Hold a stainless rail, 35 mm square with 6 mm corner radii, against the plate behind it. This part lies across the rail's front, and two M8 bolts, 60 mm apart with the rail midway between them, pull it back into threads in the plate, with about 6.2 kN each. Nothing else supports its ends. The bolts are 55 mm long under the head, and rail and plate take up 45 mm of that. The plate is 96 mm wide. A tool has six, so 900 are made a year, and users will undo them often to move the rails.

With nothing under its ends, the strap is a small beam bent over the rail. The rail's flat front ends 11.5 mm from the middle and each bolt pulls at 30 mm, so the moment is 6.2 kN × 18.5 mm = 115 Nm.

A bar 26 mm high and 10 mm thick has 433 mm³, which gives 265 MPa. S355 bears that; at 8 mm thick it would be 415 MPa and the strap would stay bent. The 10 mm also uses up the bolts' length, so that they end flush behind the plate.

Two plain 9 mm holes let the bolts pass. The strap is 96 mm long, like the plate that it lies on, with 6 mm corners that don't catch a hand. It is cut by laser, drilled and painted.

CAD program (CadQuery, mm):

```python
"""Rail strap."""

import cadquery as cq

CLEAR = {5: 5.5, 6: 6.6, 8: 9, 10: 11, 12: 13.5, 14: 15.5, 16: 17.5, 20: 20.5}
CLAMP_W = 96
CLAMP_T = 10
RAIL_BOLTS = (60, 160)

strap = (
    cq.Workplane("XY")
    .rect(CLAMP_W, 26)
    .extrude(CLAMP_T)
    .edges("|Z")
    .fillet(6)
)

# Right through, along z.
strap = strap.cut(
    cq.Workplane("XY")
    .pushPoints([(-RAIL_BOLTS[0] / 2, 0), (RAIL_BOLTS[0] / 2, 0)])
    .circle(CLEAR[8] / 2)
    .extrude(CLAMP_T)
)

result = strap
```
